- 120 a year. One runs along each edge of a pleated bellows that covers a machine's travel lane; the pleats slide on it.
- Datum: the lane's centre line, and the top of the bed, z = 0.
- Ends: two upright brackets with their inner faces 728 mm apart. Each has two holes for M3 screws, 8 mm apart vertically, centred at z = 82.5.
- The bellows' edges are 82 mm from the centre line, and its underside is at z = 91.
- A carriage passes inside, up to 76 mm out. Its side arm passes beneath at z = 70. Outside, there is room to 86 mm.
- Ink dripping off the part must fall into gutters 10 mm wide, centred 80 mm out on one side and 81 mm on the other.
- Load: about 2 N of bellows, spread out. Solvent vapour.

This is a long, lightly loaded beam in a narrow gap, so I stand a flat bar on edge: 6 wide, 16 high and 728 long, in 6061. With its own 1.9 N and the bellows it sags at most 5 x 3.9 x 728³ / (384 x 69,000 x 2,048) ≈ 0.14 mm. Laid flat it would sag seven times as much.

Centred 81 mm out, it reaches from 78 to 84 mm. That leaves 2 mm to the carriage, puts the bellows' edge on the bar, and keeps the whole bar above either gutter, so drips fall where they should. Its top is at z = 90.5, half a millimetre under the bellows.

Two M3 threads in each end keep it from twisting and need no brackets of its own.

The model, in build123d:

```python
"""Lane guide. The origin is the middle of the bar, 81 out from the lane's centre line and 82.5 above the bed.

AXIS_X and GUIDE_Z are places in the machine, where the top of the bed is at z = 235.
"""

import math
from collections import namedtuple
from build123d import *

RIGHT = (1, 0, 0)
BACK = (0, 1, 0)
UP = (0, 0, 1)
SIDES = (-1, 1)
GAS_PORT_D = 9.73
AXIS_X = 157
BRACKET_T = 2
BELLOWS_END_Y = 364
GUIDE = (6, 16)
GUIDE_DX, GUIDE_Z = 81, 317.5  # the pleats slide on them, and what runs out of the pleats drips from them into the gutters
PORT_D = 6.35
PITCH = {2.5: 0.45, 3: 0.5, 4: 0.7, 5: 0.8, 6: 1, 8: 1.25}
TAP_DRILL = {2.5: 2.05, 3: 2.5, 4: 3.3, 5: 4.2, 6: 5, 8: 6.8, PORT_D: 5.5, GAS_PORT_D: 8.8}
BUTTON = "Button screw"
Bolts = namedtuple("Bolts", "kind m length way grip seats")


def grid(xs, ys, zs):
    xs, ys, zs = (v if isinstance(v, (list, tuple)) else [v] for v in (xs, ys, zs))
    return [(x, y, z) for x in xs for y in ys for z in zs]


def pair(middle, offset):
    return [middle - offset, middle + offset]


def ahead(point, way, distance):
    return tuple(p + w * distance for p, w in zip(point, way))


GUIDE_BOLTS = [Bolts(BUTTON, 3, 8, (0, -s, 0), BRACKET_T, grid(pair(AXIS_X, GUIDE_DX), s * (BELLOWS_END_Y + BRACKET_T), pair(GUIDE_Z, 4))) for s in SIDES]
CUT = Mode.SUBTRACT
STANDING = (Align.CENTER, Align.CENTER, Align.MIN)


def facing(point, way=UP, x_dir=None):
    """The place at point whose z runs along way."""
    return Plane(origin=point, z_dir=way, x_dir=x_dir or (BACK if abs(way[0]) > 0.001 and abs(way[1]) < 0.001 else RIGHT if abs(way[0]) < 0.001 else UP)).location


def local(points, origin):
    return [ahead(p, origin, -1) for p in points]


def span(size):
    return size if isinstance(size, (tuple, list)) else (-size / 2, size / 2)


def block(x, y, z, mode=Mode.ADD):
    """A box; each size is a pair of limits, or a length about the origin."""
    limits = [sorted(span(v)) for v in (x, y, z)]
    with Locations(tuple(a for a, _ in limits)):
        Box(*(b - a for a, b in limits), align=Align.MIN, mode=mode)


def rounds(points, way, d, length, mode=Mode.ADD):
    with Locations(*[facing(p, way) for p in points]):
        Cylinder(d / 2, length, align=STANDING, mode=mode)


def drill(points, way, d, depth):
    rounds(points, way, d, depth, CUT)


def tap(points, way, m, depth):
    """Tapped holes, with the core drilled two pitches deeper."""
    drill(points, way, m, depth)
    drill(points, way, TAP_DRILL[m], depth + 2 * PITCH[m])


def thread_mouths(bolts, origin):
    return [ahead(p, bolts.way, bolts.grip) for p in local(bolts.seats, origin)]


def thread_depth(bolts):
    return math.ceil(bolts.length - bolts.grip + 1.5 * PITCH[bolts.m])


def tap_for(bolts, origin, depth=None):
    tap(thread_mouths(bolts, origin), bolts.way, bolts.m, depth or thread_depth(bolts))


with BuildPart() as bar:
    block(GUIDE[0], 2 * BELLOWS_END_Y, GUIDE[1])
    for bolts in GUIDE_BOLTS:
        tap_for(bolts, (AXIS_X - GUIDE_DX, 0, GUIDE_Z))

result = bar.part
```
